Design the valve body that leads room air down through a vacuum pump's oil case into an iron plate, whose flat top is the datum for all heights. The plate has an M10 × 1 port with an 11 mm recess, 2.5 mm deep, for an 8.5 × 1.5 O-ring, and a sprung 6 mm check ball seals against the body 11 mm down; the case roof, 44.7 ± 0.4 mm up, has a 15 mm hole and a 13 × 23 × 4 rubber washer to be squeezed to about 3.2 mm. From above comes a hand-turned needle that rises 2 mm, with a 90° cone closing at 31.5 mm, M8 × 1 thread from 38 to 44.5, an O-ring for a 10 mm bore at 55.5, a head from 60 mm up, a 1.2 mm metering hole, and two M3 stop screws at 51.5 mm; oil reaches 80 °C and 0.3 bar, and the yearly need is 5,000.

One body has to seal at the plate, the roof, the needle and the check ball. I turn it from 19 mm hexagon brass bar, C360, so the spanner flats need no milling, and nickel-plate it.

- **Height:** the 13.5 mm stem lands on the plate. That puts the hexagon's underside at 47.9 mm, 3.2 mm above the roof. If the roof is 0.4 mm out, the 4 mm washer is still squeezed by 0.4 to 1.2 mm.
- **Foot:** an 8.6 mm neck between thread and stem keeps the O-ring captive. In the 11 mm recess the 1.5 mm cord is pressed to 1.2 mm.
- **Seats:** a single 3 mm bore serves both valves, the needle on its upper edge and the ball on its lower. Its 7.1 mm² is six times the metering hole's 1.13 mm², so it doesn't throttle the air.
- **Stop screws:** they pass through the hexagon, where the wall round the 10 mm bore is 4.5 mm. The stem would give them only 1.75 mm.

The part in OpenSCAD (millimetres):

```openscad
// Ballast body.

$fn = 96;

AXIS_Z = 108;
LEAD_IN = 0.5;
BALLAST_FACE = 183.7;
COLLAR_GAP = 3.2;
BALLAST_HEX = 19;
BALLAST_HEX_H = 6;
BALLAST_NECK = 16;
BALLAST_TOP = 198.5;
KEEPER_D = 3;
KEEPER_DEPTH = 8;
BALLAST_STEM = 13.5;
BALLAST_THREAD = 10;
BALLAST_BORE = 3;
BALLAST_SEAT = 28;
BALLAST_FOOT = 11;
BALLAST_RELIEF = 8.6;
BALLAST_GLAND_DEPTH = 2.5;
GLAND_D = 10;
GLAND_DEPTH = 14;
NEEDLE_D = 8;
NEEDLE_NUT_DEPTH = 24;
DECK = 31;
DECK_Z = AXIS_Z + DECK;
eps = 0.01;

// A profile of [radius, z] revolved about z.
module turned(profile) {
    rotate_extrude() polygon(profile);
}

// A stepped hole, each step a [diameter, depth], sunk along -z from the origin.
module hole(steps) {
    for (step = steps)
        translate([0, 0, -step[1]]) cylinder(d = step[0], h = step[1] + eps);
}

// The chamfer at the mouth of a bore: the needle's O-ring enters over it.
module lead_in(d) {
    translate([0, 0, -LEAD_IN - 1])
        cylinder(r1 = d / 2 - 1, r2 = d / 2 + LEAD_IN + eps, h = LEAD_IN + 1 + eps);
}

BALLAST_L = BALLAST_TOP - DECK_Z;
BALLAST_HEX_AT = BALLAST_FACE + COLLAR_GAP - DECK_Z;

r = BALLAST_STEM / 2;
t = BALLAST_THREAD / 2;
neck = BALLAST_NECK / 2;
top = BALLAST_HEX_AT + BALLAST_HEX_H;
relief = [[t, -BALLAST_GLAND_DEPTH], [BALLAST_RELIEF / 2, -BALLAST_GLAND_DEPTH], [BALLAST_RELIEF / 2, 0]];  // holds the O-ring

difference() {
    union() {
        translate([0, 0, BALLAST_HEX_AT])
            cylinder(r = BALLAST_HEX / 2 / cos(30), h = BALLAST_HEX_H, $fn = 6);
        // the neck starts inside the hexagon
        turned(concat(
            [[0, -BALLAST_FOOT], [t - 0.7, -BALLAST_FOOT], [t, 0.7 - BALLAST_FOOT]],
            relief,
            [[r, 0], [r, top - 1], [neck, top - 1], [neck, BALLAST_L - 0.5],
             [neck - 0.5, BALLAST_L], [0, BALLAST_L]]
        ));
    }
    translate([0, 0, BALLAST_L]) {
        hole([[GLAND_D, GLAND_DEPTH], [NEEDLE_D, NEEDLE_NUT_DEPTH],
              [NEEDLE_D - 1, BALLAST_SEAT], [BALLAST_BORE, BALLAST_L + BALLAST_FOOT + eps]]);
        lead_in(GLAND_D);
    }
    translate([0, BALLAST_HEX / 2, BALLAST_L - KEEPER_DEPTH])
        rotate([-90, 0, 0])
            hole([[KEEPER_D, BALLAST_HEX + eps]]);
}
```
